- Carries an air piston's push through a bellows to the linkage in a vacuum valve.
- Datum: bonnet face on the stem's axis, x into the valve, valve shut. Opening moves the stem 22.5 mm toward -x.
- Link: 4 mm thick, 10 mm wide with a round end, on a 4.97 mm pin at x = 19.3 mm.
- Two more links, 10 mm wide, swing from 12 to 86 degrees about a pivot at x = 10 mm, 15 mm off the axis. They lie 2.2 to 4.7 mm either side of mid-plane.
- Bellows: 26 mm outside, 0.08 mm foil, ends at x = -9 mm. Air inside, vacuum outside.
- Guide: 12 mm bore, x = -65 to -32 mm.
- Piston: 12 mm socket with an O-ring; the shim on its floor ends at x = -77 mm. Held by an axial M4 screw.
- Gate blocked: 1113 N push (5.5 bar on a 50 mm piston, and 33 N from the air in the bellows) and 656 N sideways, with the pin at x = 1 mm.
- Bake 200 °C; 400 a year.

Rod, bellows disc and fork are one piece of 304, turned and then milled. Separate pieces would need another vacuum-tight joint at the disc.

The rod is 11.94 mm across, for 0.06 mm of play in its guide. With the gate blocked, the pin stands 33 mm beyond the guide. That gives 656 N × 33 mm / 167 mm³ = 130 MPa in bending and 1113 / 112 = 10 MPa in compression, against a yield of about 205 MPa.

The disc ends in a lip 0.4 mm thick, which can melt together with the bellows foil.

The fork's slot is 4.4 mm wide and reaches 6 mm behind the pin, so the link's 5 mm end radius turns freely. Its two tines are 2.5 mm thick. The nose has a 2.7 mm chamfer; with a square corner, the swinging links would strike it in mid-stroke.

The M4 thread is blind and opens on the air side, so it makes no leak path. A chamfered end leads the rod into its seals.

CAD program (build123d, mm):

```python
"""Stem. The origin is on the link pin's axis, at the brief's x = 19.3 mm; z runs along the brief's x, and y along the pin."""

from math import asin, atan2, cos, degrees, radians, sin
from build123d import *

MID_Z = 43
HOLE_D = 5
LINK_W = 10
LINK_T = 4
UPPER_T = 2.5
SHEET_PLAY = 0.2
UPPER_L, LOWER_L, STEM_LINK_L, KNEE_AT, DOG_AT = 55, 46, 18, 25, 10
OVER_CENTRE = 4
STEM_Y = -16
ANCHOR = Vector(10, -31, MID_Z)
TAIL_Y = -6.5  # where the linkage's far end runs
SLOT = LINK_T + 2 * SHEET_PLAY
FORK = SLOT + 2 * UPPER_T
THROAT = LINK_W / 2 + 1


def heading(angle):
    return Vector(cos(radians(angle)), sin(radians(angle)))


SPAN = heading(0) * UPPER_L + heading(OVER_CENTRE) * LOWER_L
UPPER_A = degrees(asin((TAIL_Y - ANCHOR.Y) / SPAN.length) - atan2(SPAN.Y, SPAN.X))
KNEE, STOP, ELBOW = (ANCHOR + heading(UPPER_A) * r for r in (KNEE_AT, UPPER_L - DOG_AT, UPPER_L))
STEM_LINK_A = degrees(asin((KNEE.Y - STEM_Y) / STEM_LINK_L))
WRIST = KNEE - heading(STEM_LINK_A) * STEM_LINK_L
ROD_D = 11.94
CLEVIS_D = 12
CLEVIS_NOSE = 4.5
CLEVIS_CHAMFER = 2.7
DISC_X, DISC_T, WELD_LIP = -9, 2, 0.4
BELLOWS_D = 26
CYL_X = -63
HEAD_T = 8
SOCKET = 7
STEM_SHIM_T = 1
PISTON_X = CYL_X - HEAD_T
ROD_X = PISTON_X - SOCKET + STEM_SHIM_T


def half_section(points):
    """The sketch of a turned piece, from (radius, z) corners."""
    with BuildSketch(Plane.XZ) as section:
        Polygon(*points, align=None)
    return section.sketch


ROD_END, DISC_Z, ROD_THREAD, ROD_TAP = ROD_X - WRIST.X, DISC_X - WRIST.X, 4, 10
STEM_OUTSIDE = [(ROD_D / 2 - 0.4, ROD_END), (ROD_D / 2, ROD_END + 1.2), (ROD_D / 2, DISC_Z), (BELLOWS_D / 2, DISC_Z),
                (BELLOWS_D / 2, DISC_Z + WELD_LIP), (BELLOWS_D / 2 - 1, DISC_Z + WELD_LIP), (BELLOWS_D / 2 - 1, DISC_Z + DISC_T),
                (CLEVIS_D / 2, DISC_Z + DISC_T), (CLEVIS_D / 2, CLEVIS_NOSE - CLEVIS_CHAMFER),
                (CLEVIS_D / 2 - CLEVIS_CHAMFER, CLEVIS_NOSE)]

# Piston rod, bellows disc and clevis in one
with BuildPart() as stem:
    revolve(half_section([(0, ROD_END), *STEM_OUTSIDE, (0, CLEVIS_NOSE)]))
    with BuildSketch(Plane.XY.offset(-THROAT)):
        with GridLocations(0, (FORK + SLOT) / 2, 1, 3):
            Rectangle(2 * CLEVIS_D, SLOT)
    extrude(amount=THROAT + CLEVIS_NOSE, mode=Mode.SUBTRACT)
    with Locations(Plane.XZ):
        Hole(HOLE_D / 2)
    with Locations((0, 0, ROD_END)):
        Hole(ROD_THREAD / 2, ROD_TAP)
        Hole(3.3 / 2, ROD_TAP + 2)

result = stem.part
```
